The squeegee of a cleaning robot is the widest thing on it and runs along walls and door frames. A roller at each end must touch first and roll off. Datum: the roller's upright axis and the top of the squeegee plate.

- It turns on a shoulder screw, 10 mm across and 20 mm long under its head; the head is 16 mm wide and 7 mm high.
- The rubber blade ends 34 mm outboard of the axis, and the roller must stand at least 8 mm beyond it.
- Door openings leave 90 mm outboard of the axis.
- Worst load: 800 N sideways, if the machine drives it against a frame.
- It runs wet and gritty, without grease.
- Nothing hard may stick up to scratch a wall.
- 400 a year.

Running wet and unlubricated on a steel shoulder suits acetal, which slides dry and hardly takes up water. The shape is round throughout, so it is turned from rod in two chuckings; 400 a year don't call for a mould.

A diameter of 90 mm brings the rim 45 mm out, 11 mm beyond the blade's end. The bore is 10.2 mm and the hub 19.6 mm high, so the 20 mm shoulder can be tightened fully and the roller still turns with 0.4 mm of end play. At 800 N the bore sees 800 / (10 × 19.6) = 4.1 MPa.

The rim is 28 mm high, and a 66 mm recess in its top takes the screw's head, which then lies below the rim and can't reach a wall. Both outer edges have 3 mm chamfers.

CAD program (CadQuery, mm):

```python
"""End roller."""

import cadquery as cq

ROLLER_D = 90
ROLLER_HIGH = 28
ROLLER_HUB = 19.6

r = ROLLER_D / 2

# A profile (radius, z) revolved about z.
result = (
    cq.Workplane("XZ")
    .polyline([
        (5.1, 0),
        (r - 3, 0),
        (r, 3),
        (r, ROLLER_HIGH - 3),
        (r - 3, ROLLER_HIGH),
        (r - 10, ROLLER_HIGH),
        (r - 12, ROLLER_HIGH - 2),
        (r - 12, ROLLER_HUB),
        (5.1, ROLLER_HUB),
    ])
    .close()
    .revolve(360, (0, 0, 0), (0, 1, 0))
)
```
